Needed: a removable top for the sealed motor housing of a drone's spray disc. The whole unit hangs from it.

Heights are from the joint with the housing:
- Housing below: 43 mm outside, with a 39.1 mm smooth bore 5.5 mm deep, then an M38 x 1 internal thread from -6 to -14. The motor's top is at -26.
- Carrier above: a flat 3 mm floor at +38, with three M4 screws on a 24 mm circle coming down from it to the cap, and a 16 mm hole in the middle.
- The motor's lead passes through the centre; its plug is 11.5 mm across.
- Load: about 0.5 kg hanging, at 3 g, and 0.4 N m of motor torque.
- Hosing and crop chemicals must not reach the motor.
- 4,000 a year.

Since the unit must open for service and still keep water out, thread and seal are separate. The M38 x 1 thread holds; a 36 x 1.5 O-ring above it seals on the smooth bore. Its groove is 1.25 mm deep to the housing's wall, which squeezes the ring by 17%. A second groove gives the thread a clean run-out.

The cap is turned from 6061 bar to the housing's 43 mm diameter, so the joint is flush, and anodised. The loads are small, about 15 N at 3 g.

Its upper end is 14 mm thick, so the three M4 threads can be 9 mm deep and still end blind. A leak past a screw then cannot reach the motor. Below that the cap is bored out to 30 mm, which saves weight and gives the lead room.

The centre hole is 12 mm, just enough for the 11.5 mm plug to pass, and a split grommet closes it round the lead.

The model, in FreeCAD:

```python
"""Atomiser cap. z points up; the joint with the housing is at z = -160."""

import math
import FreeCAD as App
import Part
from FreeCAD import Vector

STEM_END = -122
BODY_D = 43
BODY_TOP = -160
BODY_THREAD = 38
SEAL_D = 39
SEAL_L = 5
THREAD_L = 9
STEM_PCD = 24


def tan(degrees):
    return math.tan(math.radians(degrees))


def polar(r, degrees):
    return r * math.cos(math.radians(degrees)), r * math.sin(math.radians(degrees))


def ring(diameter, count, start=0):
    return [polar(diameter / 2, start + 360 * k / count) for k in range(count)]


def rect(x0, x1, y0, y1):
    return [(x0, y0), (x1, y0), (x1, y1), (x0, y1)]


def spun(profile):
    """A profile of (radius, z) revolved about the z axis."""
    points = [Vector(radius, 0, z) for radius, z in profile]
    face = Part.Face(Part.makePolygon(points + points[:1]))
    return face.revolve(Vector(0, 0, 0), Vector(0, 0, 1), 360)


TAP_DRILL = {3: 2.5, 4: 3.3, 5: 4.2, 6: 5, 8: 6.8, 10: 8.5}
PITCH = {3: 0.5, 4: 0.7, 5: 0.8, 6: 1, 8: 1.25, 10: 1.5}


def tapped(at, size, thread):
    """A tapped hole going down from at: depth is to the full diameter, thread the tapped depth."""
    r, mouth = TAP_DRILL[size] / 2, size / 2
    depth = thread + 2 * PITCH[size]
    hole = spun([(0, 0.5), (mouth, 0.5), (mouth, -thread), (r, -thread), (r, -depth), (0, -depth - r / tan(59))])
    return hole.translated(Vector(*at))


CAP_SCREWS = ring(STEM_PCD, 3, 60)
SPIGOT_END, SEAL_Z, SEAL_W, SEAL_ROOT = BODY_TOP - SEAL_L - THREAD_L, BODY_TOP - 2.5, 2, 36.6  # O-ring 36 x 1.5
CAP_BORE = 30
CAP_ROOF = STEM_END - 14
LEAD_HOLE = 12
CAP_GROOVES = (SEAL_Z - SEAL_W / 2, BODY_TOP - SEAL_L - SEAL_W)  # for the O-ring, and the thread's relief
CAP_HOLES = [tapped((*at, STEM_END), 4, 9) for at in CAP_SCREWS]

r, s, t = BODY_D / 2, SEAL_D / 2, BODY_THREAD / 2
cap = spun([
    (LEAD_HOLE / 2, STEM_END), (r - 0.5, STEM_END), (r, STEM_END - 0.5),
    (r, BODY_TOP + 0.5), (r - 0.5, BODY_TOP), (s, BODY_TOP),
    (s, BODY_TOP - SEAL_L), (t, BODY_TOP - SEAL_L),
    (t, SPIGOT_END + 0.7), (t - 0.7, SPIGOT_END), (CAP_BORE / 2, SPIGOT_END),
    (CAP_BORE / 2, CAP_ROOF), (LEAD_HOLE / 2, CAP_ROOF),
])
cap = cap.cut([spun(rect(SEAL_ROOT / 2, r, z, z + SEAL_W)) for z in CAP_GROOVES])
cap = cap.cut(CAP_HOLES)

result = cap.removeSplitter()
Part.show(result)
```
